In a pump's oil sump, water at 3 L/min and up to 6 bar passes ten times through a block of copper fins and takes away 2.9 kW; this piece, used at the inlet and again at the outlet, 1,600 a year, forms two neighbouring passes and joins them to the fitting in the cover's back wall. All depths are from the cover's joint, where the headplate closes the room: the passes are 30 mm apart, an end plate lies from 24 to 28 mm, and the fins, with 10.1 mm collars, follow up to 112 mm. One pass ends in the wall fitting's 10.1 mm socket, from 145 to 159 mm, the other in the 6 mm deep socket of a return bend, whose stop is at 121 mm, and the fins are pushed on from the ends.

One hairpin of 10 x 1 mm tube makes both passes, with one leg long enough to reach the wall. That saves a brazed joint between the fins and the fitting, where a leak would put water into the oil.

Both legs are straight over their whole length, because the end plate and the fins have to slide over them. They end at 159 and 121 mm, on the stops of their sockets.

The 30 mm between the passes sets the half turn's radius at 15 mm. That is only one and a half diameters, so the tube is bent over a mandrel to keep its bore round. The bend begins at 23 mm, 1 mm before the end plate, and its outside stays 3 mm from the headplate.

Copper carries the heat from the fins to the water and can be brazed to them in a furnace. That leaves it soft, but at 6 bar the wall sees only 0.6 × 10 / 2 = 3 MPa.

The part in build123d (millimetres):

```python
"""Coupling coil. The cooler's first and last hairpin, with a long leg to a coil end."""

from build123d import *

PAD_STOCK = 2  # skimmed off the cast pads and bosses
COUPLING_COVER_BACK = 167
COIL_D = 10
COIL_SOCKET = 6
TUBE_WALL = 1
HAIRPIN_PITCH = 30
HAIRPIN_Z = 23
RETURN_Z = 121
BACK_SEAT = COUPLING_COVER_BACK - PAD_STOCK


def u_path(pitch, z, first, second):
    """Two legs along z that end at these levels, joined by a half turn at z."""
    with BuildLine(mode=Mode.PRIVATE) as path:
        leg = Line((0, 0, first), (0, 0, z))
        TangentArc(leg @ 1, (pitch, 0, z), tangent=leg % 1)
        Line((pitch, 0, z), (pitch, 0, second))
    return Wire(path.edges())


def hairpin_path(end=RETURN_Z):
    return u_path(HAIRPIN_PITCH, HAIRPIN_Z, end, RETURN_Z)


def coupling_coil_path():
    return hairpin_path(BACK_SEAT - COIL_SOCKET)


path = coupling_coil_path()
d = COIL_D

with BuildPart() as tube:
    with BuildSketch(Plane(path @ 0, z_dir=path % 0)):
        Circle(d / 2)
        Circle(d / 2 - TUBE_WALL, mode=Mode.SUBTRACT)
    sweep(path=path)

result = tube.part
```
